- Purpose: seals the lid of a vacuum cleaner's dust chamber.
- Datum: the deck's flat top, z = 0, on which the gasket is fixed.
- Chamber mouth: a trapezoid 172 mm long, 164 mm wide in front and 192 mm behind, with corner radii of 22 and 14 mm.
- Free land round the mouth: 12 mm at the tightest place, behind it.
- Lid: a rib 1 mm wide runs 6 mm outside the mouth's edge. Its tip stands at z = 3.1 with the lid shut, and up to 0.5 mm higher within the latch's play.
- The latch is worked by a finger, so closing must stay light.
- Suction inside: up to 25 kPa, which pulls the lid down.
- Dry, dusty air at room temperature; opened at each bag change.
- 100,000 needed a year.

A narrow rib pressing into something soft seals with little force, so I use soft closed-cell foam. Open cells would let air through. A flat ring can be cut from sheet on a steel-rule die and glued down, which needs no mould.

The foam is 5 mm thick. The rib goes 5 − 3.1 = 1.9 mm into it, or 38%; with the latch's play taken up it still goes in 1.4 mm, or 28%. It therefore stays in touch at both ends of the tolerance.

The ring is 8 mm wide and starts 2 mm outside the mouth, so the rib runs along its middle with 3.5 mm of foam on either side. That covers a lid that sits a little off centre. Its outer edge is 10 mm from the mouth, inside the 12 mm of land. The inner edge stays clear of the opening, through which the bag is changed.

The model, in OpenSCAD:

```openscad
// Lid gasket. Soft closed-cell foam.

$fn = 96;

CHAMBER_X = [-290, -118];
CHAMBER_HALF = [82, 96];
CHAMBER_R = [22, 14];
GASKET_T = 5;
GASKET_W = 8;

function arc(centre, r, from, to, steps = $fn / 4) = [
    for (i = [0 : steps])
        let (angle = from + (to - from) * i / steps)
            centre + r * [cos(angle), sin(angle)]
];

// Tapered outline with rounded corners, symmetric about the X axis
module chamber(grow) {
    x0 = CHAMBER_X[0] - grow;
    x1 = CHAMBER_X[1] + grow;
    a = CHAMBER_HALF[0] + grow;
    b = CHAMBER_HALF[1] + grow;
    r0 = CHAMBER_R[0] + grow;
    r1 = CHAMBER_R[1] + grow;

    // Corner centres sit one radius in from the end and the sloping side
    slope = atan2(b - a, x1 - x0);
    c0 = [x0 + r0, a + r0 * tan(slope) - r0 / cos(slope)];
    c1 = [x1 - r1, b - r1 * tan(slope) - r1 / cos(slope)];

    upper = concat(
        arc(c1, r1, 0, 90 + slope),
        arc(c0, r0, 90 + slope, 180)
    );
    lower = [for (i = [len(upper) - 1 : -1 : 0]) [upper[i][0], -upper[i][1]]];

    polygon(concat(upper, lower));
}

linear_extrude(GASKET_T)
    difference() {
        chamber(2 + GASKET_W);
        chamber(2);
    }
```
